Each of three servo motors on an overhead picking robot needs an enclosure behind its drive housing: 450 a year.

Datum: motor axis; z backward from the enclosure's rim, y up.

- Housing face: 126 mm wide, y -75 to 75, round bottom of 63 mm radius, top corners 7 mm. It lies 1 mm in front of the rim.
- M4 threads in that face at (±56, 68) and (±56, -12).
- Between them: foam, 1.5 mm thick, to be squeezed to 1 mm and no further.
- Motor: 80 mm square up to z 97, then 62 mm round up to z 123.
- Plugs on top of it reach y 54 up to z 62, and y 51 up to z 109.
- Live 220 V parts inside; dust and splashes outside, IP54.
- Fitters remove it from behind with an ordinary driver.

Moulding suits 450 equal covers a year, and flame-retardant PC-ABS insulates around the 220 V motor. The mould opens along the motor axis, so walls and grooves are drafted that way by at least 0.6°.

The wall is 3 mm, and 2.5 mm round the screws' grooves. The cover is 130 mm long, which leaves 4 mm behind the encoder. After a straight 8 mm band at the rim the sides slope in by 18 mm; beside the end of the square body there are still about 7 mm. The end is rounded at 17 mm at the sides and bottom, and at 8 mm along the top, where the plugs need the height.

The screws sit near the rim on 4 mm floors, in 8.4 mm grooves that open outward and give a driver a straight way in from behind. Under each floor a 7.5 mm boss stands 1 mm proud. It meets the housing and stops the foam at 1 mm. A small flat on top of the rim takes the gate.

The model, in CadQuery:

```python
"""Motor cover."""

import math
import cadquery as cq

CLEAR = {3: 3.4, 4: 4.5, 5: 5.5, 6: 6.6, 8: 9}
GASKET_GAP = 1
HOUSING_W = 126
HOUSING_H = 150
HOUSING_ROUND = 7
ARC_Y = (HOUSING_W - HOUSING_H) / 2  # centre of the round bottom
COVER_L, COVER_TAPER, COVER_BAND = 130, 18, 8  # the taper starts behind a straight band at the rim
COVER_END_ROUND, COVER_EDGE_ROUND = 17, 8  # sides and bottom into the end; round the top
COVER_WALL, COVER_DRAFT = 3, 0.6
COVER_SCREWS = [(x, y) for x in (-56, 56) for y in (68, ARC_Y)]
COVER_SEAT, SCALLOP_W = 4, 8.4
COVER_STOP_D = 7.5  # bosses that reach through the gasket
GATE_W, GATE_H = 10, 2  # flat on the top of the rim, where the gate is trimmed


def shield(inset=0, corner=HOUSING_ROUND, z=0):
    """Outline of housing and motor cover: flat top, straight sides, round bottom."""
    x, y = HOUSING_W / 2 - inset, HOUSING_H / 2 - inset
    outline = cq.Workplane("XY", origin=(0, 0, z)).moveTo(x, ARC_Y)
    if corner:
        outline = (
            outline.lineTo(x, y - corner)
            .tangentArcPoint((-corner, corner))
            .lineTo(corner - x, y)
            .tangentArcPoint((-corner, -corner))
        )
    else:
        outline = outline.lineTo(x, y).lineTo(-x, y)
    return outline.lineTo(-x, ARC_Y).threePointArc((0, -y), (x, ARC_Y)).close()


def scallops(width, z=0):
    """Grooves that lead the driver to the cover's screws, open to the outside."""
    grooves = cq.Workplane("XY", origin=(0, 0, z))
    for x, y in COVER_SCREWS:
        way = (math.copysign(12, x), 12 * (y > 0))
        grooves = grooves.pushPoints([(x + way[0] / 2, y + way[1] / 2)]).slot2D(
            math.hypot(*way) + width, width, math.degrees(math.atan2(way[1], way[0]))
        )
    return grooves.extrude(COVER_L, taper=-COVER_DRAFT)


def cover_body(wall=0):
    length, slope = COVER_L - wall, COVER_TAPER / (COVER_L - COVER_BAND)
    rim = shield(wall - slope * COVER_BAND, 0).val()
    end = shield(wall + slope * (length - COVER_BAND), 0, length).val()
    band = shield(wall, HOUSING_ROUND - wall).extrude(COVER_L + 1, taper=COVER_DRAFT)
    return (
        cq.Workplane(obj=cq.Solid.makeLoft([rim, end]))
        .faces(">Z").edges("not >Y").fillet(COVER_END_ROUND - wall)
        .faces(">Y").edges("not <Z").fillet(COVER_EDGE_ROUND - wall)
        .intersect(band)  # the band at the rim
    )


def cover_room():
    body = cover_body(COVER_WALL)
    grooves = scallops(SCALLOP_W + 2 * COVER_WALL - 1)
    seams = cq.Compound.makeCompound(body.edges().vals() + grooves.edges().vals())

    def is_groove_rim(edge):
        middle = cq.Vertex.makeVertex(*edge.positionAt(0.5).toTuple())
        return edge.Center().z > 1 and seams.distance(middle) > 1e-3

    return body.cut(grooves).edges().filter(is_groove_rim).fillet(1)


def cover_skin():
    screws = cq.Workplane("XY").pushPoints(COVER_SCREWS)
    stops = screws.circle(COVER_STOP_D / 2).extrude(-GASKET_GAP)
    holes = (
        cq.Workplane("XY")
        .pushPoints(COVER_SCREWS)
        .circle(CLEAR[4] / 2)
        .extrude(COVER_SEAT, both=True)
    )
    gate = cq.Workplane("XY", origin=(0, HOUSING_H / 2 - 1, 0)).box(
        GATE_W, 2, GATE_H, centered=(True, True, False)
    )
    return (
        cover_body()
        .cut(scallops(SCALLOP_W, COVER_SEAT))
        .union(stops)
        .cut(holes)
        .union(gate)
    )


result = cover_skin().cut(cover_room())
```
